A fire nozzle ends in a ring-shaped gap round a fixed baffle. This part forms the gap's outer edge and holds the baffle's support in the barrel.

- Datum: the front face of the support, a disc of 52.2 mm with windows out to 48 mm; distances run forward.
- The barrel has a female M54 × 1.5 thread from 4 mm to its end at 17.5 mm.
- The baffle's stem is 13 mm thick. From 25 to 35 mm it flares as a cone to 44 mm.
- A sleeve with a 60 mm bore slides over the outside.
- Pass 2271 l/min at 7 bar.
- Hold up to 2.5 kN of forward thrust from the support.
- Removable for cleaning out grit.
- 12 a year.

At 7 bar water leaves at 37.4 m/s, so the flow needs at least 1012 mm². The bore narrows smoothly from 48 to 44 mm and ends 26 mm from the support with a 2 mm chamfer. The gap to the baffle's cone is then about 1130 mm² at its narrowest, which asks for a discharge coefficient of 0.9; a flow test must prove it.

A 52 mm nose presses on the support's rim without covering its windows. The head stops 0.5 mm short of the barrel, so the ring always tightens on the support. Its 10 mm of M54 × 1.5 thread carries 2.5 kN easily.

The head is 59.8 mm across, so the sleeve passes over it. Spanner flats would break that round guide; two blind 4 mm holes take a hook spanner instead. It is turned from hollow 6061-T6 bar.

The model, in CadQuery:

```python
"""Throat ring. z runs forward, and the front face of the baffle's support, here called the spider, is at z = 102."""

import cadquery as cq

SIDES = (-1, 1)
OUTLET_BORE = 44
NOZZLE_L = 128
SLEEVE_BORE = 60
BARREL_D = 48
SPIDER_Z = 88
SPIDER_T = 14
THROAT_THREAD, THROAT_SPAN, THROAT_HEAD = (54, 1.5), (107, 117), 120

SPIDER_TOP = SPIDER_Z + SPIDER_T
THROAT_HOOK = (4, (THROAT_HEAD + NOZZLE_L) / 2, 3)


def hook_holes(r, hook):
    """Two blind holes for a hook spanner."""
    d, z, deep = hook
    holes = cq.Workplane("YZ")
    for s in SIDES:
        holes = holes.add(
            cq.Workplane("YZ", origin=(s * (r - deep), 0, z)).circle(d / 2).extrude(s * (deep + 1))
        )
    return holes.combine()


def make_throat_ring():
    """Screwed into the barrel, it clamps the spider's rim and narrows the stream to the baffle."""
    t, (start, end), nose, out = THROAT_THREAD[0] / 2, THROAT_SPAN, THROAT_THREAD[0] / 2 - 1, SLEEVE_BORE / 2 - 0.1
    ring = (
        cq.Workplane("XZ")
        .polyline([
            (BARREL_D / 2, SPIDER_TOP),
            (nose, SPIDER_TOP),
            (nose, start - 1),
            (t, start),
            (t, end),
            (nose - 0.1, end),
            (nose - 0.1, THROAT_HEAD),
            (out, THROAT_HEAD),
            (out, NOZZLE_L - 1),
            (out - 1, NOZZLE_L),
            (OUTLET_BORE / 2 + 2, NOZZLE_L),
            (OUTLET_BORE / 2, NOZZLE_L - 2),
            (OUTLET_BORE / 2, THROAT_HEAD + 2),
            (BARREL_D / 2, start),
        ])
        .close()
        .revolve(360, (0, 0, 0), (0, 1, 0))
    )
    return ring.cut(hook_holes(out, THROAT_HOOK))


result = make_throat_ring()
```
